The rear wheel of each track on our rescue robot moves to tension the belt, and I need the guide that it slides in. There are two a machine, 300 a year.

The guide goes on a closed 2.5 mm steel hull wall, which must not be pierced. Inside the hull, two upright 4 mm ribs are welded to that wall, 45 mm ahead of and 45 mm behind the middle of the axle's travel. Measure outward from that wall. The wheel's axle has a 50 mm flange that seats at 25 mm, and a 19.7 mm pilot that reaches 4 mm further in. An M12 bolt runs through the axle to 4.5 mm from the wall. It pulls on a nut block 40 long, 38 high and 15 thick, which must slide but not turn.

The axle travels 40 mm forward and 15 mm back from its normal place, and the guide ends that travel. A 4 mm plate will close the rear end and bear a tensioning screw.

The wheel's load acts at 90 mm: 1,850 N upward, and 2,300 N forward from the belt. Expect mud and stones.

A U-channel 50 x 25 with 5 mm walls does the whole job: its legs weld to the closed wall and its back becomes the slideway. I saw it to 125 mm from S355 and mill one slot. Rolled channel of this size has tapered flanges about 6 mm thick, so I also mill their inside faces parallel, 40 mm apart. It needs no folding or tooling.

The slot is 20 mm wide for the 19.7 mm pilot and 75 mm long, which gives the 55 mm of travel and stops the pilot at both ends. It leaves 25 mm of solid back beyond each end.

Inside, the channel is 40 mm high, so the 38 mm nut block slides but can't turn. At either end of travel the block still has 15 mm of channel beyond it.

The 50 mm flange reaches across both legs. The upward load's moment, 1,850 x 90 = 167 Nm at the wall, therefore goes into them as a couple: over 45 mm that is 3.7 kN a leg. The belt's 2,300 x 90 = 207 Nm acts along the legs' 125 mm. The legs cross both ribs behind the wall, which take these moments; the 2.5 mm sheet alone would yield.

CAD program (CadQuery, mm):

```python
"""Idler rail. Its legs are welded to the closed wall. The slot guides the idler axle's pilot and ends its travel; the slide nut runs inside.
Z = 0 is the back's outer face, 25 mm from the wall, and Z points toward the wall. X = 0 is the middle of the travel, 12.5 mm forward of the axle's normal place."""

import cadquery as cq

TRAVEL = (-40, 15)  # of the idler; right forward, the belt is slack enough for its lugs to pass over a wheel
IDLER_RAIL, IDLER_RAIL_T = (125, 50, 25), 5  # channel U 50 x 25
PILOT_SLOT = 20
BASE = (True, True, False)


length, height, depth = IDLER_RAIL
channel = (
    cq.Workplane("XY", origin=(0, 0, IDLER_RAIL_T))
    .box(length, height - 2 * IDLER_RAIL_T, depth, centered=BASE)
)
slot = (
    cq.Workplane("XY")
    .slot2D(TRAVEL[1] - TRAVEL[0] + PILOT_SLOT, PILOT_SLOT)
    .extrude(IDLER_RAIL_T)
)
rail = cq.Workplane("XY").box(length, height, depth, centered=BASE).cut(channel).cut(slot)

result = rail
```
